- A 4 mm round magnetic switch slides down a slot in a gripper's front face. This piece gives the switch a fixed end, so that a new one goes back to the same height.
- Slot: upright, round, 4.2 mm, its axis 1.3 mm behind the front face, which cuts it open 3.3 mm wide. The piece enters from the top.
- Position: the switch rests on it 21.9 mm above the body's lower face, where the jaws are; the slot's lower end is at 11.3 mm.
- It must be movable and clamp anywhere in the slot, from the front, with a hand tool. Allow 60 N of clamping force.
- Nothing may stand out of the front face.
- Hard anodised aluminium around it, not to be scratched; 1,000 a year.

The slot's opening is narrower than the slot, so its two lips can hold the piece. A set screw through the stop pushes on the slot's back wall and presses the stop forward against both lips. It clamps at any height, with no thread in the body.

The stop is a 4 mm round bar, 5.6 mm long, with a flat 1.13 mm from its axis. There the flat is as wide as the opening, so it lies flush with the front face when clamped.

PA6 does not scratch the anodised slot. A hardened steel screw, at 450 HV or more, could mark its back wall, where the coating has about 400 HV. So the screw is a slotted brass one with a flat point, ISO 4766 M2 x 3: at about 150 HV its tip gives way before the coating does, and a small screwdriver turns it. An M2 x 3 screw finds about 2.7 mm of thread. At 60 N, with 70% of the thread cylinder bearing, that is 60 / (π x 2 x 2.7 x 0.7) = 5 MPa, which nylon carries.

It is moulded in a small tool parted on its axis, with the hole cored and then tapped.

The model, in CadQuery:

```python
"""Sensor stop. It lies along Y; its flat, toward +Z, is flush with the front face."""

from math import sqrt
import cadquery as cq

BODY_W = 30
SLOT_D = 4.2
SLOT_Y = -13.7
STOP_D = 4
STOP_L = 5.6
STOP_SCREW_D = 2  # M2 x 3, brass with a flat point, which spares the slot's coating
SLOT_LIP = sqrt((SLOT_D / 2) ** 2 - (BODY_W / 2 + SLOT_Y) ** 2)
STOP_FLAT = sqrt((STOP_D / 2) ** 2 - SLOT_LIP**2)  # its screw pushes the stop against both lips of the slot
hole = STOP_SCREW_D

stop = (
    cq.Workplane("XZ")
    .circle(STOP_D / 2)
    .extrude(STOP_L / 2, both=True)
    .cut(
        cq.Workplane("XY", origin=(0, 0, STOP_FLAT))
        .box(2 * STOP_D, 2 * STOP_L, STOP_D, centered=(True, True, False))
    )
    .faces(">Z")
    .workplane(origin=(0, 0, 0))
    .hole(hole)
)

result = stop
```
